We need the piece that takes a pump shaft out of a dry plastic box into pool water, 5 m down (0.5 bar). The motor also sheds about 26 W, which should leave through this piece.

Take the motor's face as z = 0, with the water toward +z.
- Motor: centring boss 15.96 mm across and 2 mm high; four M4 threads on a 40 mm circle, at 45 degrees to the axes; shaft 8 mm.
- Box roof: from z = 0 to 3.5, with a 32.3 mm hole. An O-ring of 46 × 1.5 mm lies in its top, in a groove that ends at 50.2 mm diameter.
- Two shaft seals, 8 × 14 × 4 mm, open side to the water.
- Four posts, 7.6 mm thick, stand on the roof 32 mm from the shaft, on the axes.

Chlorinated and salt water; 10,000 a year.

Heat, salt water and a true seal bore all point to metal, and every face but the screw holes is round. So I turn it from 316 bar and drill four 4.2 mm holes in a jig.

A 32 mm spigot, 3.6 mm long, stands hard on the motor's face. There it keeps the joint from resting on plastic alone and carries the 26 W to the wet flange. At 3.5 mm, like the roof is thick, it would have no length to spare: a roof moulded 0.1 mm too thick would hold it off the motor, and 26 W would need about 190 K to cross that much air. The extra 0.1 mm, turned with no minus tolerance, still leaves the O-ring a squeeze of about 0.28 mm. A 15.99 mm recess, 2.5 mm deep, centres on the boss.

The 14 mm seal bore opens toward the motor. Both seals go in from there, up to a 1 mm lip with a 10 mm hole, and a chamfer leads them in. The boss round the bore is 20.4 mm thick and ends at z = 12.

The flange is 54 mm across and 3 mm thick. It covers the O-ring's groove by 1.9 mm and clears the posts by about 1 mm. The screws lie inside the O-ring, so they need sealing washers.

The model, in CadQuery:

```python
"""Pump housing."""

import math
import cadquery as cq

BOX_WALL = 3
TOWER_ROOF = 200
SEAL_D = 14
SEAL_W = 4
BEARING_SEAT = 15.99
SEAL_BOSS_D = 20.4
SEAL_LIP = 1
SEAL_LIP_D = 10
SEAL_FLANGE_T = 3
SPIGOT_SPARE = 0.1  # longer than the roof is thick, so that a thick roof can't hold the spigot off the motor
PUMP_PCD = 40


def polar(r, degrees):
    return r * math.cos(math.radians(degrees)), r * math.sin(math.radians(degrees))


TOWER_TOP = TOWER_ROOF + BOX_WALL + 0.5
PUMP_HOUSING = dict(wall=TOWER_TOP - TOWER_ROOF, spigot=32, flange=54, high=12, pcd=PUMP_PCD, hole=4.2)


def bolt_circle(pcd):
    return [polar(pcd / 2, a) for a in (45, 135, 225, 315)]


def seal_step(size):
    """Where the bore narrows from the recess for the motor's boss to the two seals."""
    return size["high"] - SEAL_LIP - 2 * SEAL_W - 0.5


size = PUMP_HOUSING

long, high, step, top = size["wall"] + SPIGOT_SPARE, size["high"], seal_step(size), size["wall"] + SPIGOT_SPARE + SEAL_FLANGE_T
spigot, flange, boss, pilot_r, seal_r, lip_r = (d / 2 for d in (size["spigot"], size["flange"], SEAL_BOSS_D, BEARING_SEAT, SEAL_D, SEAL_LIP_D))
housing = (
    cq.Workplane("XZ")
    .polyline([(pilot_r + 0.5, 0), (spigot - 0.5, 0), (spigot, 0.5), (spigot, long), (flange, long), (flange, top), (boss, top), (boss, high - 0.8), (boss - 0.8, high),
               (lip_r, high), (lip_r, high - SEAL_LIP), (seal_r, high - SEAL_LIP), (seal_r, step + 0.7), (seal_r + 0.3, step), (pilot_r, step), (pilot_r, 0.9)])
    .close()
    .revolve(360, (0, 0, 0), (0, 1, 0))
    .copyWorkplane(cq.Workplane("XY", origin=(0, 0, top)))
    .pushPoints(bolt_circle(size["pcd"]))
    .hole(size["hole"])
)

result = housing
```
